- Drives the output gear of a small servo and is the most heavily loaded pinion in it.
- Datum: z = 0 at its lower end.
- Output gear: 33 teeth, module 0.5, 20 degrees, shift −0.4, face z = 0 to 5.5, at 10.75 mm centres.
- A separate wheel, 3 mm thick, must be fixed on it from z = 6.05 to 9.05 and drives it. The wheel's hole can be shaped to suit.
- It turns on a fixed, ground steel pin of 2.37 mm, at up to 460 rpm.
- Neighbours bear against both ends, at z = 0 and 9.05, with 0.1 mm of float each.
- Peak torque 1.34 N m, reversing. Greased.
- Needed: 10,000 a year.

At peak the teeth carry 1.34/0.0025 = 536 N, which calls for a hard surface over a tough core. So the pinion is 16MnCr5, hobbed soft and then case-hardened.

The centres fix 10 teeth at module 0.5. A shift of +0.4 strengthens their roots and brings the root diameter to 4.15 mm. Over the 2.40 mm bore that leaves 0.87 mm of wall. On a solid body the root stress at peak would be about 700 MPa. But the wall is only 0.78 of the teeth's 1.125 mm height, and below 1.2 the thin-rim factor applies: 1.6 ln(2.242/0.78) = 1.7. That makes about 1200 MPa, which is too much for endless reversals at peak, so the pinion needs a life test at peak torque.

The same teeth run the full length, so one hobbing pass cuts them all. Above z = 6.05 they are turned down to 5.2 mm from 6.4 mm. This makes a shoulder that sets the wheel's height, and the shortened teeth key into the wheel's hole, with no weld or pin. They are ground after hardening, so the press fit is accurate.

The bore has 0.03 mm of play on the pin. It is reamed before a thin case is added.

The model, in FreeCAD:

```python
"""Third pinion."""

from math import acos, cos, degrees, pi, radians, sin, tan
import FreeCAD as App
import Part
from FreeCAD import Vector

STAGES = [(0.3, 9, 49, 1.2), (0.3, 13, 45, 1.4), (0.3, 11, 47, 3), (0.5, 10, 33, 5.5)]
PRESSURE_ANGLE = 20
SHIFTS = (0.4, 0.6, 0.4, 0.4)  # plus on pinions, minus on wheels; the second leaves a rim round the centre pin
TIP_SHIFT = 0.5              # beyond this a pinion's tips are turned back, or they would be pointed
BACKLASH = 0.02              # off each tooth's thickness
STUB_D = {1: 4.2, 2: 3.6, 3: 5.2}  # each pinion's teeth are turned down to this under its wheel
CLOSE_RUN = 0.03
FLOAT, END_FLOAT = 0.1, 0.15  # at the three thrust faces on the centre pin; at both ends of the second gear and the output
FACE_GAP = 0.55              # between gears that pass each other: 0.2 is left when both have floated
CENTRE_BORE = 2.4            # of the first and third pinion
CENTRE_PIN, SECOND_PIN = (CENTRE_BORE - CLOSE_RUN, 18.5), (1.5, 12)  # pressed into the deck; the first bends with 700 MPa in stall
BUSH_FLANGE_T = 0.25
DECK_Z, DECK_T = 0, 3        # the deck's underside is also the motor's face
DECK_TOP = DECK_Z + DECK_T
PAD_TOP = DECK_TOP + 0.3     # the first gear's thrust face
FIRST_Z = PAD_TOP + FLOAT
SECOND_Z = FIRST_Z + STAGES[0][3] + FACE_GAP
THIRD_Z = SECOND_Z + STAGES[1][3] + FACE_GAP  # also the output gear's underside
THIRD_WHEEL_Z = THIRD_Z + STAGES[3][3] + FACE_GAP
THIRD_TOP = THIRD_WHEEL_Z + STAGES[2][3]
UPPER_BOSS_Z = THIRD_TOP + FLOAT + BUSH_FLANGE_T  # where the top cover's bosses and the upper bearing end
TOWER_TOP = 8.5
SECOND_WEB_Z, SECOND_WEB_T = TOWER_TOP + END_FLOAT, 2.2
MOTOR_SHAFT_D = 1.5
MOTOR_FLAT = 1.35
MOTOR_PINION_L = 2.4


def tip_d(module, teeth, shift):
    return module * (teeth + 2 + 2 * min(shift, TIP_SHIFT))


def root_d(module, teeth, shift):
    return module * (teeth - 2.5 + 2 * shift)


def flank(module, teeth, shift, tip, root, thinner):
    """One involute flank from root to tip, as (radius, degrees from the tooth's middle)."""
    alpha, pitch_r = radians(PRESSURE_ANGLE), module * teeth / 2
    base_r, involute = pitch_r * cos(alpha), lambda a: tan(a) - a
    half = (module * (pi / 2 + 2 * shift * tan(alpha)) - thinner) / (2 * pitch_r) + involute(alpha)
    start = max(base_r, root / 2 + 0.05 * module)
    radii = [start + (tip / 2 - start) * k / 4 for k in range(5)]
    return [(r, degrees(half - involute(acos(min(base_r / r, 1))))) for r in radii]


def gear_sketch(z, module, teeth, shift, tip=None, root=None, thinner=BACKLASH):
    """A spur gear's outline at height z, with a tooth on +X; each involute is drawn as two arcs."""
    tip, root = tip or tip_d(module, teeth, shift), root or root_d(module, teeth, shift)
    side, step = flank(module, teeth, shift, tip, root, thinner), 360 / teeth
    at = lambda r, a: Vector(r * cos(radians(a)), r * sin(radians(a)), z)
    foot, edges = side[0][1], []
    for middle in (k * step for k in range(teeth)):
        rise, fall = [at(r, middle - a) for r, a in side], [at(r, middle + a) for r, a in side[::-1]]
        arcs = (rise[:3], rise[2:], (rise[-1], at(tip / 2, middle), fall[0]), fall[:3], fall[2:],
                (fall[-1], at(root / 2, middle + step / 2), at(side[0][0], middle + step - foot)))
        edges += [Part.Arc(*points).toShape() for points in arcs]
    return Part.Face(Part.Wire(edges))


def pinion_of(gear):
    """Module, teeth and shift of the pinion of the motor (0) or of a compound gear (1 to 3)."""
    return STAGES[gear][0], STAGES[gear][1], SHIFTS[gear]


def section(*points):
    """Half a section of a round piece, from (diameter, height) points."""
    # on +Y, where the third pinion has a gap between teeth, so that the seam splits no tooth
    corners = [Vector(0, d / 2, z) for d, z in points]
    return Part.Face(Part.makePolygon(corners + corners[:1]))


FIRST_L = THIRD_Z - FLOAT - FIRST_Z
SECOND_WEB = (SECOND_WEB_Z - SECOND_Z, SECOND_WEB_Z + SECOND_WEB_T - SECOND_Z)
SECOND_L = UPPER_BOSS_Z - END_FLOAT - SECOND_Z
THIRD_WEB = (THIRD_WHEEL_Z - THIRD_Z, THIRD_TOP - THIRD_Z)
STUB_LEAD = 0.15


def pinion_blank(gear):
    """The turned outline of a pinion as (diameter, height) points from one end face to the other, and its bore."""
    tip = tip_d(*pinion_of(gear))
    if gear == 0:
        return [(tip, 0), (tip, MOTOR_PINION_L)], MOTOR_FLAT * 2 - MOTOR_SHAFT_D
    stub, bore = STUB_D[gear], (SECOND_PIN if gear == 2 else CENTRE_PIN)[0] + CLOSE_RUN
    end, shoulder, other = {1: (0, STAGES[0][3], FIRST_L), 2: (*SECOND_WEB, SECOND_L), 3: (*THIRD_WEB[::-1], 0)}[gear]
    inward = STUB_LEAD if shoulder > end else -STUB_LEAD
    return [(stub - 2 * STUB_LEAD, end), (stub, end + inward), (stub, shoulder), (tip, shoulder), (tip, other)], bore


gear = 3

outline, bore = pinion_blank(gear)
low, high = sorted((outline[0][1], outline[-1][1]))
blank = section((bore, outline[0][1]), *outline, (bore, outline[-1][1])).revolve(Vector(0, 0, 0), Vector(0, 0, 1), 360)
teeth = gear_sketch(low, *pinion_of(gear), tip=tip_d(*pinion_of(gear)) + 0.02).extrude(Vector(0, 0, high - low))

result = blank.common(teeth)
Part.show(result)
```
